- Holds a small vacuum elbow on a cylinder at any heading, and leads the suction into it.
- Heights count from the elbow's foot, which rests on a 1 mm washer over the port.
- Port: M5 x 0.8 in brass, below the washer, through a 4.25 mm wall. A sliding rod passes 0.75 mm behind this wall.
- The washer has a thin lip, 4.1 mm across inside, which snaps over the thread and sits in a relief behind it.
- Elbow: 5.1 mm bore right through, widened to 6.6 mm from 9.4 mm up to its top at 11.4 mm. Its outlet, 1.5 mm wide, leaves sideways at 7.4 mm.
- O-ring at the top: 5.3 x 0.7 mm.
- Tightened with 0.8 N m from above while the elbow is held. Nothing may stand above the elbow.
- Suction only; dust and a trace of oil. 2,000 a year.

A hollow bolt does both jobs: its head clamps the elbow and its bore carries the air. At 0.8 N m it pulls about 940 N, and a small key socket has to take the torque. I choose stainless 303, turned from bar, which stands up to the key better than brass.

A 2.2 mm bore rises from the thread's end and stops at 8.3 mm. At 7.4 mm a 1.5 mm cross hole opens into a waist, 4.2 mm across and 2.5 mm high. Air runs round this waist to the outlet, whichever way the elbow points. The waist at the cross hole is the weakest section: 7 mm² and 134 MPa.

The head is 6.5 mm across and 2 mm high, so it sinks flush into the elbow. An O-ring in its rim keeps room air out. Its drive is a 2.5 mm hexagon socket, only 1.8 mm deep, with 0.4 mm more for the chips. This leaves a closed floor of 0.9 mm above the air bore, but only if both holes are finished flat, as drawn. The points of ordinary drills would go 0.66 and 0.75 mm deeper, meet, and let room air in.

The part in FreeCAD (millimetres):

```python
"""Dust stud."""

import math

import FreeCAD as App
import Part
from FreeCAD import Vector

BODY_D = 17.2
EDGE = 0.3
SMALL_EDGE = 0.2
M5 = (5, 0.8)
RELIEF_W = 1.5
STUD_L, STUD_RELIEF_D, STUD_BORE = 4.8, 3.9, 2.2
KEY_AF = 2.5
KEY_CHIP_ROOM = 0.4
DUST_AF = 8
DUST_BALL_Z = 7.4
DUST_TOP = DUST_BALL_Z + DUST_AF / 2
DUST_HEAD_D = 6.6
DUST_HEAD_L = 2
DUST_HEAD_PLAY = 0.1
DUST_KEY_DEEP = 1.8
DUST_DRILLED = 8.3
DUST_GROOVE_D = 5.5
DUST_GROOVE_W = 0.9
DUST_WAIST_D = 4.2
DUST_WAIST_W = 2.5
BARB_BORE = 1.5


def half_section(corners):
    """The half section of a round piece, from its corners as (diameter, z)."""
    points = [Vector(d / 2, 0, z) for d, z in corners]
    return Part.Face(Part.makePolygon(points + points[:1]))


def solid_section(outline):
    return half_section([(0, outline[0][1]), *outline, (0, outline[-1][1])])


def turned(section):
    return section.revolve(Vector(0, 0, 0), Vector(0, 0, 1), 360)


def broken(d, z0, z1, edge=EDGE):
    """The outline of a cylinder with both edges chamfered."""
    return [(d - 2 * edge, z0), (d, z0 + edge), (d, z1 - edge), (d - 2 * edge, z1)]


def bore(d, z0, z1):
    return Part.makeCylinder(d / 2, z1 - z0, Vector(0, 0, z0))


def groove(root_d, z0, width):
    return turned(half_section([(root_d, z0), (2 * BODY_D, z0), (2 * BODY_D, z0 + width), (root_d, z0 + width)]))


def cross_hole(d, z, x0, x1):
    return Part.makeCylinder(d / 2, x1 - x0, Vector(x0, 0, z), Vector(1, 0, 0))


def key_socket(z, way, deep):
    """A socket for the hexagon key, broached from z along way, with room for the chips."""
    r = KEY_AF / 2 / math.cos(math.radians(30))
    corners = [Vector(r * math.cos(math.radians(60 * i)), r * math.sin(math.radians(60 * i)), z) for i in range(6)]
    hexagon = Part.Face(Part.makePolygon(corners + corners[:1])).extrude(Vector(0, 0, way * deep))
    chip_room = Part.makeCylinder(KEY_AF / 2, KEY_CHIP_ROOM, Vector(0, 0, z + way * deep), Vector(0, 0, way))
    return hexagon.fuse(chip_room).removeSplitter()


STUD_OUTLINE = [(M5[0] - 1.1, -STUD_L), (M5[0], 0.55 - STUD_L), (M5[0], 0)]
DUST_HEAD_Z = DUST_TOP - DUST_HEAD_L
DUST_GROOVE_Z = DUST_HEAD_Z + (DUST_HEAD_L - DUST_GROOVE_W) / 2
DUST_STUD_OUTLINE = [*STUD_OUTLINE[:-1], (M5[0], DUST_HEAD_Z), *broken(DUST_HEAD_D - DUST_HEAD_PLAY, DUST_HEAD_Z, DUST_TOP, SMALL_EDGE)]

stud = turned(solid_section(DUST_STUD_OUTLINE))
stud = stud.cut(groove(STUD_RELIEF_D, -RELIEF_W, RELIEF_W))
stud = stud.cut(groove(DUST_WAIST_D, DUST_BALL_Z - DUST_WAIST_W / 2, DUST_WAIST_W))
stud = stud.cut(groove(DUST_GROOVE_D, DUST_GROOVE_Z, DUST_GROOVE_W))
stud = stud.cut(bore(STUD_BORE, -STUD_L, DUST_DRILLED))
stud = stud.cut(cross_hole(BARB_BORE, DUST_BALL_Z, -DUST_AF, DUST_AF))
stud = stud.cut(key_socket(DUST_TOP, -1, DUST_KEY_DEEP))

result = stud.removeSplitter()
Part.show(result)
```
